Torches bolt to this part at the end of a welding robot's wrist. Heights are from the face of the last reducer's output, toward the torch. Seen from the reducer, angles run anticlockwise from a 3 mm locating pin at 27 mm radius between reducer and part.

Reducer side: a 74 mm spigot that stands 3 mm out of the reducer's still case, six M3 threads on a 66 mm circle at 30°, 90° and so on. The collar of a cable sleeve, 46 mm across and 2 mm thick, must be trapped against the reducer's face.

Torch side: mounting face at 8 mm, six M4 threads on a 66 mm circle from 0°, a 4 mm pin hole at 33 mm radius and 105°, and a free way of 38 mm for the cable. A 4 mm gauge pin, pushed in radially at 189° and height 3.5 mm, marks zero.

Lugs on the wrist leave 102 mm across. The heads of the reducer's case screws stand still round the spigot, up to 1 mm short of its face, and leave 84.5 mm. The torch set weighs 6 kg; peak torque is 25 N m. Torches are changed often, amid spatter. 300 a year.

Frequent torch changes wear threads, and there are only 8 mm of depth for M4. Steel 42CrMo4 holds up there where aluminium would need inserts. The part is small enough that the weight matters little, about 0.23 kg.

It is a turned disc, 80 mm across, which clears the wrist's lugs by 11 mm and, at its rim, the heads of the case screws by 2.25 mm. Its rim reaches 2 mm over the reducer's spigot and centres on it, 1 mm short of the still case. A second recess, 46 mm across and 2.1 mm deep, traps the sleeve's collar with a little play, so the collar never keeps the faces apart.

Both screw circles are 66 mm and stand 30° apart, so their holes alternate. The M3 heads lie 3.5 mm deep in counterbores and leave the torch face flat, with 4.5 mm of steel under them. Six M3 at about 3 kN hold 6 × 3000 × 0.15 × 0.033 = 89 N m by friction, well above 25.

The M4 threads run right through. The gauge hole is 3 mm deep in the rim. Tumbling takes off the burrs.

The model, in CadQuery:

```python
"""Tool flange. The reducer's output face lies on z = 0 and z points into the reducer, so the brief's heights are negative here: the torch's face lies on z = -8."""

import math
import cadquery as cq

CLEARANCE = 3.4  # M3
COUNTERBORE = 6.5  # M3
LEAD_IN = 0.5
ZERO_PIN = 4  # with an axis at its zero, a gauge pin passes through a hole in one link into a hole in the next


def polar(radius, angle):
    return radius * math.cos(math.radians(angle)), radius * math.sin(math.radians(angle))


FLANGE = 115
OUTPUT = 74
PILOT = 2  # how deep the output sits in its link
OUTPUT_CIRCLE, OUTPUT_COUNT, OUTPUT_GRIP = 66, 6, 4.5
DOWEL_D, DOWEL_LENGTH, DOWEL_RADIUS = 3, 6, 27
SLEEVE_BORE, SLEEVE_COLLAR, SLEEVE_THICK = 38, 46, 2
TWIST_Z = -107
WRIST_EARS = (189, 295)
FLANGE_D, FLANGE_FACE = 80, -FLANGE - TWIST_Z
TOOL_CIRCLE, TOOL_COUNT, TOOL_D = 66, 6, 4  # torch mount
TOOL_DOWEL_D, TOOL_DOWEL_DEPTH = 4, 4
TWIST_ZERO_Z = -3.5
ZERO_DEPTH = 3

face, top, rim, hole = FLANGE_FACE, PILOT, FLANGE_D / 2, SLEEVE_BORE / 2
seat, collar, collar_z = OUTPUT / 2, SLEEVE_COLLAR / 2, -SLEEVE_THICK - 0.1

# The ring, with the seats of the reducer's output and the sleeve's collar
flange = (
    cq.Workplane("XZ")
    .polyline([
        (hole + 1, face), (rim - 1, face), (rim, face + 1), (rim, top),
        (seat + LEAD_IN, top), (seat, top - LEAD_IN), (seat, 0),
        (collar, 0), (collar, collar_z), (hole, collar_z), (hole, face + 1),
    ])
    .close()
    .revolve(360, (0, 0, 0), (0, 1, 0))
)

# Clearance holes, with their counterbores
torch_face = cq.Workplane("XY", origin=(0, 0, face))
screw_holes = (
    torch_face.polarArray(OUTPUT_CIRCLE / 2, 180 / OUTPUT_COUNT, 360, OUTPUT_COUNT)
    .circle(CLEARANCE / 2)
    .extrude(-face + 1)
)
counterbores = (
    torch_face.polarArray(OUTPUT_CIRCLE / 2, 180 / OUTPUT_COUNT, 360, OUTPUT_COUNT)
    .circle(COUNTERBORE / 2)
    .extrude(-face - OUTPUT_GRIP)
)
flange = flange.cut(screw_holes).cut(counterbores)

# Threaded holes of the torch mount
tool_holes = (
    torch_face.polarArray(TOOL_CIRCLE / 2, 0, 360, TOOL_COUNT)
    .circle(TOOL_D / 2)
    .extrude(-face + 1)
)
flange = flange.cut(tool_holes)

# Dowel holes
dowel_hole = (
    cq.Workplane("XY")
    .center(DOWEL_RADIUS, 0)
    .circle(DOWEL_D / 2)
    .extrude(-(DOWEL_LENGTH / 2 + 0.5))
)
tool_dowel_hole = (
    torch_face.center(*polar(33, 105))
    .circle(TOOL_DOWEL_D / 2)
    .extrude(TOOL_DOWEL_DEPTH)
)
flange = flange.cut(dowel_hole).cut(tool_dowel_hole)

# Gauge pin hole in the rim
zero_plane = cq.Plane(
    origin=(*polar(rim - ZERO_DEPTH, WRIST_EARS[0]), TWIST_ZERO_Z),
    xDir=(0, 0, 1),
    normal=(*polar(1, WRIST_EARS[0]), 0),
)
zero_hole = cq.Workplane(zero_plane).circle(ZERO_PIN / 2).extrude(ZERO_DEPTH + 1)
flange = flange.cut(zero_hole)

result = flange
```
